The crank of a walking toy's leg moves this link, which steers the knee. Three pivots lie on one straight line. At 0 the link turns on a crank pin's shoulder, 5.8 mm across and 2.6 mm long. At 17.5 mm it joins a rocker and at 38 mm the leg itself. Both of those have eyes 3.6 mm thick with a 3.7 mm bore and two opposite notches, 2.2 mm wide and centred 1.8 mm out, and both run on the same side of the link. The rocker's notches point along the rocker, which walking holds at 44° to 84° to this link. The leg's notches stay more than 30° off the link's line. With a foot held, the joint at 17.5 mm carries about 43 N. A child joins the pieces without tools; 800,000 links a year.

The notched eyes call for pins with lugs, so I mould both pins onto the link. They are 3.5 mm thick, and two lugs on each point along the link. They pass the notches only at an angle that walking never reaches. The pins grip over 4 mm, which leaves the 3.6 mm eyes free. A small radius at each root eases the stress there: 43 × 2 / 4.2 = 20 MPa.

The crank pin leaves 2.6 mm between its faces, so the bar is 2.2 mm thick. It is 6.2 mm wide, with bosses at the pins and a 9.4 mm eye round the 6 mm crank bore. The worst section lies beside the middle pin. If the 43 N stood square to the bar, it would see about 370 N mm on 13.7 mm³, or 27 MPa. Clear ABS yields at about 42 MPa.

In the injection mould, core pins rise through two small holes beside each pivot pin and form the undersides of the lugs, so no slides are needed.

The model, in OpenSCAD:

```openscad
// Coupler.

$fn = 96;
EPS = 0.01;

PLAY = 0.2;  // running fits, taken off the shaft
LEAD_IN = 0.3;
// on walls, and on journals and bores
DRAFT = 1;
FIT_DRAFT = 0.5;
SLOPE = tan(DRAFT);
FIT_SLOPE = tan(FIT_DRAFT);
CRANK_TO_ELBOW = 17.5;
COUPLER_L = 38;
LINK_T = 2.2;
EYE_T = 3.6;
LINK_EDGE = 0.4;
KEYHOLE_D = 3.7;
LUG_D = 1.9;
LUG_H = 1.6;
LUG_OFFSET = 1.8;
LUG_CORE_D = 2;
BAYONET_D = KEYHOLE_D - PLAY;
BAYONET_ROOT_R = 0.3;
KNEE_BOSS_D = 7.6;
COUPLER_W = 6.2;
ELBOW_BOSS_D = 7.2;
CRANK_EYE_D = 9.4;
CRANK_EYE_BORE = 6;

// A round boss or core that stands on z = 0 and narrows with the draft.
module post(d, height, slope = SLOPE) {
    cylinder(h = height, r1 = d / 2, r2 = d / 2 - height * slope);
}

// A running pin on z = 0, with the least draft and a lead-in.
module journal(d, length) {
    hull() {
        post(d, length - LEAD_IN, FIT_SLOPE);
        cylinder(h = length, r = d / 2 - length * FIT_SLOPE - LEAD_IN);
    }
}

// The radius at the root of a pivot pin.
module bayonet_root() {
    r = BAYONET_D / 2;
    root = BAYONET_ROOT_R;
    rotate_extrude()
        polygon(concat(
            [[0, -EPS], [r + root, -EPS]],
            [for (i = [0:16]) let (a = 270 - i * 90 / 16)
                [r + root + root * cos(a), root + root * sin(a)]],
            [[0, root]]
        ));
}

// A fully round pivot pin on z = 0, with two lugs, along x, above the grip;
// below z = 0 it goes on through the base, between the lug cores.
module bayonet(grip, base) {
    mirror([0, 0, 1]) post(BAYONET_D, base);
    cylinder(h = grip, d = BAYONET_D);
    translate([0, 0, grip]) {
        journal(BAYONET_D, LUG_H);
        for (side = [-1, 1])
            translate([side * LUG_OFFSET, 0, 0]) journal(LUG_D, LUG_H);
    }
}

// The two holes, up through the base, in which the mould forms the undersides of the lugs.
module lug_cores(grip, base) {
    height = base + EPS + grip;
    for (side = [-1, 1])
        translate([side * LUG_OFFSET, 0, -base - EPS])
            post(LUG_CORE_D + 2 * height * FIT_SLOPE, height, FIT_SLOPE);
}

LINK_GRIP = EYE_T + 2 * PLAY;

// The cross-section of a link, its rims rounded.
module section(width, thickness = LINK_T, edge = LINK_EDGE) {
    offset(r = edge)
        square([width - 2 * edge, thickness - 2 * edge], center = true);
}

// A round boss to both sides of z = 0, its rims rounded.
module disc(d) {
    rotate_extrude()
        intersection() {
            section(d);
            translate([0, -LINK_T]) square([d, 2 * LINK_T]);
        }
}

// A bore through the link, its rims rounded.
module bore(d) {
    rotate_extrude()
        difference() {
            translate([0, -LINK_T / 2 - EPS])
                square([d / 2 + LINK_EDGE, LINK_T + 2 * EPS]);
            translate([d / 2 + LINK_T, 0]) section(2 * LINK_T);
        }
}

module slab() {
    difference() {
        union() {
            rotate([90, 0, 90]) linear_extrude(COUPLER_L) section(COUPLER_W);
            disc(CRANK_EYE_D);
            translate([CRANK_TO_ELBOW, 0, 0]) disc(ELBOW_BOSS_D);
            translate([COUPLER_L, 0, 0]) disc(KNEE_BOSS_D);
        }
        bore(CRANK_EYE_BORE);
    }
}

COUPLER_PINS = [[CRANK_TO_ELBOW, 0, LINK_T / 2], [COUPLER_L, 0, LINK_T / 2]];

module coupler() {
    difference() {
        union() {
            slab();
            for (p = COUPLER_PINS) translate(p) bayonet_root();
        }
        for (p = COUPLER_PINS) translate(p) lug_cores(LINK_GRIP, LINK_T);
    }
    for (p = COUPLER_PINS) translate(p) bayonet(LINK_GRIP, LINK_T);
}

coupler();
```
